Design the loose pin that joins a wagon's drawbar to a locomotive's coupling jaw. It drops in from above by hand and must be easy to find its way through the lower arm.

Datum: the jaw's top face. The upper arm reaches down to 15 mm, the lower one from 109 to 124 mm; both have 20.5 mm holes. The drawbar's eye is made for a 20 mm pin and may stand anywhere from 26 to 98 mm down. A 4 mm R-clip, fitted crosswise just under the upper arm, has to keep the pin from jumping out. The pull reaches 1440 N. It lives outdoors and gets dropped on ballast. We need two a year.

The drawbar's eye sets 20 mm, so the question is whether that is strong enough over a wide jaw. With the drawbar midway between arms whose centres are 109 mm apart, 1440 N gives 39 N m, or 50 MPa. Plain C45 carries that without heat treatment.

The pin is turned from bar, 126 mm long under the head, so it shows 2 mm below the lower arm. Its last 6 mm taper to 14 mm across, to find the lower hole. The head, 30 mm across and 16 mm high with a rounded top edge, rests on the jaw and gives fingers a grip.

A 4.5 mm cross hole, 21.5 mm under the head, puts the clip just below the upper arm and above the drawbar's highest place. Paint keeps rust off.

CAD program (CadQuery, mm):

```python
"""Coupling pin."""

import cadquery as cq

COUPLING_D = 20
COUPLING_L = 126
COUPLING_HEAD = (30, 16)
CLIP_HOLE = 4.5
CLIP_DROP = 21.5

COUPLING_SECTION = [
    (0, -COUPLING_L),
    (COUPLING_D / 2 - 3, -COUPLING_L),
    (COUPLING_D / 2, 6 - COUPLING_L),
    (COUPLING_D / 2, 0),
    (COUPLING_HEAD[0] / 2, 0),
    (COUPLING_HEAD[0] / 2, COUPLING_HEAD[1]),
    (0, COUPLING_HEAD[1]),
]

pin = (
    cq.Workplane("XZ")
    .polyline(COUPLING_SECTION)
    .close()
    .revolve(360, (0, 0, 0), (0, 1, 0))
    .faces(">Z")
    .edges()
    .fillet(4)
)

clip_hole = (
    cq.Workplane("YZ", origin=(0, 0, -CLIP_DROP))
    .circle(CLIP_HOLE / 2)
    .extrude(COUPLING_D, both=True)
)

result = pin.cut(clip_hole)
```
